- Job: hold a solvent line and a level sensor's lead together where they run down behind an instrument, so that they do not tangle with three other pairs.
- Solvent line: soft plastic tube, 4.8 mm outside.
- Lead: rubber-sheathed, 3.6 mm outside, parallel to the line with 6.3 mm between centres.
- Both are already connected at their ends when this part goes on. Either one must come out without freeing the other.
- It hangs on the pair and touches nothing else. It must not slip down under its own weight.
- Surroundings: fume hood, solvent vapour and drips, 15 to 32 °C.
- Quantity: 15 per instrument, 12,000 a year.

At 12,000 a year a small mould pays, and PP is springy enough for a snap fit. The section is the same all along the 9 mm length apart from 0.6 degrees of draft, so the mould opens along the line's axis and needs no slides.

Two round seats lie 6.3 mm apart in a block of 12.4 x 7.6 mm. They measure 4.3 and 3.1 mm at the tight end, each 0.5 mm under what it holds; that squeeze keeps the clip in place.

The seats open to opposite sides, through mouths of 3.0 and 2.2 mm. Line and lead are pressed in sideways, and one can be pulled out while the other stays. The 2.6 mm web between the seats keeps one snap from opening the other.

The part in OpenSCAD (millimetres):

```openscad
// Line clip.

$fn = 96;

LINE_D = 4.8;
CLIP_L = 9;

size = [12.4, 7.6];
corner_r = 2.5;
draft = 0.6;
eps = 0.01;

slope = tan(draft);

// The outside, narrowing on its way up.
module body() {
    hull()
        for (x = [-1, 1], y = [-1, 1])
            translate([x * (size[0] / 2 - corner_r), y * (size[1] / 2 - corner_r), -CLIP_L / 2])
                cylinder(h = CLIP_L, r1 = corner_r, r2 = corner_r - CLIP_L * slope);
}

// A seat of diameter d at x, with its mouth to the near end; both widen on their way up.
module seat(x, d) {
    z0 = -CLIP_L / 2 - eps;
    z1 = CLIP_L / 2 + eps;
    low = -eps * slope;
    high = (CLIP_L + eps) * slope;
    mouth = 0.7 * d / 2;

    translate([x, 0, z0])
        cylinder(h = z1 - z0, r1 = d / 2 + low, r2 = d / 2 + high);

    translate([2 * x - 1.25 * abs(x), 0, 0])
        rotate([90, 0, 90])
            linear_extrude(height = 2.5 * abs(x))
                polygon([
                    [-mouth - low, z0],
                    [mouth + low, z0],
                    [mouth + high, z1],
                    [-mouth - high, z1]
                ]);
}

difference() {
    body();
    for (s = [[-2.9, LINE_D - 0.5], [3.4, 3.1]])
        seat(s[0], s[1]);
}
```
